A sprung clip holds the female half of an ear tag on the lower jaw of the applicator, whichever way the tool points. A thumb or gloved finger opens it.

Datum: the clip's rivet, 2 mm, in a jaw lug 13 mm wide. x runs forward along the face the tag rests on, z up from it.
- Pin line: x = 21.2, square to the face. The tag's resting face is at z = 0.2.
- Female tag: disc 28 to 30 mm across. The male stem, 5 to 6 mm thick, comes down through the clip, and the joined tag leaves forward.
- Spring: 5 mm outside, 4 mm inside, 6 mm long as fitted, about 4 N. It stands at x = −11.5, z = 0.7 and leans back 10°.
- The spring's seat, 6 mm across, rises from a boss 12.5 mm across, at x = −13.6, z = −0.7. A peg on the seat, 3.4 mm across and 1.5 mm high, stands inside the coil and stops the opening, which should be about 10°.
- Washed, knocked and muddy; 20,000 a year.

One piece of sheet can be fork, hinge and thumb tail, so the clip is stamped in a progressive die from 1 mm 420 stainless and hardened to stay springy.

The fork's slot is 9 mm wide, which clears the stem, and open in front, so that the joined tag slides out. Its prongs are 4.5 mm wide and lie over the disc either side of the pin. The nose turns up 30° to let a tag slip under.

Two ears drop 7.3 mm to the rivet. They stand 14 mm apart inside, half a millimetre clear of the lug on each side, and have 2.2 mm holes, so the clip rocks freely. The 12 mm tail bends down 26° over the spring. A tab lanced from it stands inside the coil and keeps it in place without another part. After about 12° its end meets the peg and stops the opening, a little past the 10° asked.

The closed clip leans 16° nose down, so its prongs press the disc where the nose turns up, 29 mm in front of the rivet. The spring acts 11 mm behind the rivet, so its 4 N presses the tag there with about 1.5 N, and with more once the disc lifts the fork and shortens the spring. Opening by 10° lifts the fork at the pin by 3.7 mm.

The part in FreeCAD (millimetres):

```python
"""Tag clip. The origin is on the middle of the sheet, 7.3 mm above the rivet.

x runs forward along the clip's back and z up from it. When the clip is closed, its back leans 16° nose down to the face the tag rests on.
"""

import FreeCAD as App
import Part
from FreeCAD import Vector
from math import cos, radians, sin, tan

CORNER = 1.5
CLIP_T = 1
CLIP_R = 1.5
EAR_DROP = 7.3
EAR_R = 3
EAR_HOLE = 2.2
TAIL_KNEE, TAIL_BEND, TAIL_L, NOSE_KNEE, NOSE_BEND, NOSE_L = 6, 26, 12, 28.5, 30, 3.5
CLIP_HALF, FORK_HALF, FORK_FLARE, FORK_W, FORK_AT = 5.5, 9, (7, 14), 9, 20  # half widths, the flare's ends along x, the slot's width and the centre of its round end
TAB_AT = 9
TAB_W = 2.5
TAB_L = 2.5


def polar(r, angle):
    return Vector(r * cos(radians(angle)), 0, r * sin(radians(angle)))


def mitre(bend):
    """From a knee of the middle line to the sheet's upper corner there."""
    return Vector(-CLIP_T / 2 * tan(radians(bend / 2)), 0, CLIP_T / 2)


def knees(shape, tail_z, nose_z):
    """Selects one edge at the tail knee and one at the nose knee."""
    return [
        min(shape.Edges, key=lambda e: e.CenterOfMass.distanceToPoint(point))
        for point in (Vector(-TAIL_KNEE, 0, tail_z), Vector(NOSE_KNEE, 0, nose_z))
    ]


def top_sides(shape):
    """Selects the upper edges along x, one on each side."""
    return [e for e in shape.Edges if abs(e.CenterOfMass.y) > CLIP_HALF and e.CenterOfMass.z > -CLIP_T]


def extrude_both(face, reach):
    """Extrudes a face by reach to each side."""
    return face.translated(-reach).extrude(reach * 2)


ear = CLIP_HALF + CLIP_R + CLIP_T / 2
tail_knee, nose_knee = Vector(-TAIL_KNEE, 0, 0), Vector(NOSE_KNEE, 0, 0)
tail_end = tail_knee - polar(TAIL_L, TAIL_BEND)
nose_end = nose_knee + polar(NOSE_L, NOSE_BEND)
tail_side = polar(CLIP_T / 2, TAIL_BEND + 90)
nose_side = polar(CLIP_T / 2, NOSE_BEND + 90)

# bent spring sheet
profile = Part.makePolygon(
    [
        tail_end + tail_side,
        tail_knee + mitre(TAIL_BEND),
        nose_knee + mitre(NOSE_BEND),
        nose_end + nose_side,
        nose_end - nose_side,
        nose_knee - mitre(NOSE_BEND),
        tail_knee - mitre(TAIL_BEND),
        tail_end - tail_side,
        tail_end + tail_side,
    ]
)
spring = extrude_both(Part.Face(profile), Vector(0, FORK_HALF, 0))
spring = spring.makeFillet(CLIP_R, knees(spring, -CLIP_T / 2, CLIP_T / 2))
spring = spring.makeFillet(CLIP_R + CLIP_T, knees(spring, CLIP_T / 2, -CLIP_T / 2))

# narrow tail and forked nose
outline = Part.makePolygon(
    [
        Vector(-30, CLIP_HALF, 0),
        Vector(FORK_FLARE[0], CLIP_HALF, 0),
        Vector(FORK_FLARE[1], FORK_HALF, 0),
        Vector(-30, FORK_HALF, 0),
        Vector(-30, CLIP_HALF, 0),
    ]
)
flank = extrude_both(Part.Face(outline), Vector(0, 0, TAIL_L))
fork = Part.makeBox(
    NOSE_KNEE + NOSE_L - FORK_AT, FORK_W, 2 * TAIL_L, Vector(FORK_AT, -FORK_W / 2, -TAIL_L)
).fuse(Part.makeCylinder(FORK_W / 2, 2 * TAIL_L, Vector(FORK_AT, 0, -TAIL_L)))
spring = spring.cut(flank).cut(flank.mirror(Vector(0, 0, 0), Vector(0, 1, 0))).cut(fork)
corners = [
    e
    for e in spring.Edges
    if min(abs(e.CenterOfMass.x - tail_end.x), abs(e.CenterOfMass.x - nose_end.x)) < 0.01
]
spring = spring.makeFillet(CORNER, corners)

# ears, bent down on both sides
inside = Part.makeBox(
    4 * EAR_R,
    2 * ear - CLIP_T,
    EAR_DROP + EAR_R,
    Vector(-2 * EAR_R, -ear + CLIP_T / 2, -CLIP_T / 2 - EAR_DROP - EAR_R),
)
inside = inside.makeFillet(CLIP_R, top_sides(inside))
sides = Part.makePolygon(
    [
        Vector(-EAR_R, 0, -EAR_DROP),
        Vector(-EAR_R, 0, CLIP_T / 2),
        Vector(EAR_R, 0, CLIP_T / 2),
        Vector(EAR_R, 0, -EAR_DROP),
    ]
)
tip = Part.Arc(
    Vector(EAR_R, 0, -EAR_DROP), Vector(0, 0, -EAR_DROP - EAR_R), Vector(-EAR_R, 0, -EAR_DROP)
).toShape()
ears = extrude_both(Part.Face(Part.Wire(sides.Edges + [tip])), Vector(0, ear + CLIP_T / 2, 0))
ears = ears.makeFillet(CLIP_R + CLIP_T, top_sides(ears))
hole = Part.makeCylinder(
    EAR_HOLE / 2, 2 * ear + CLIP_T, Vector(0, -ear - CLIP_T / 2, -EAR_DROP), Vector(0, 1, 0)
)
ears = ears.cut(inside).cut(hole)

# a lanced tab stands in the spring
tail = App.Placement(tail_knee, App.Rotation(Vector(0, 1, 0), -TAIL_BEND))
window = Part.makeBox(TAB_L, TAB_W, 2 * CLIP_T, Vector(-TAB_AT, -TAB_W / 2, -CLIP_T))
window.Placement = tail
tab = Part.makeBox(CLIP_T, TAB_W, TAB_L, Vector(-TAB_AT - CLIP_T / 2, -TAB_W / 2, -TAB_L))
tab.Placement = tail

result = spring.fuse(ears).cut(window).fuse(tab).removeSplitter()
Part.show(result)
```
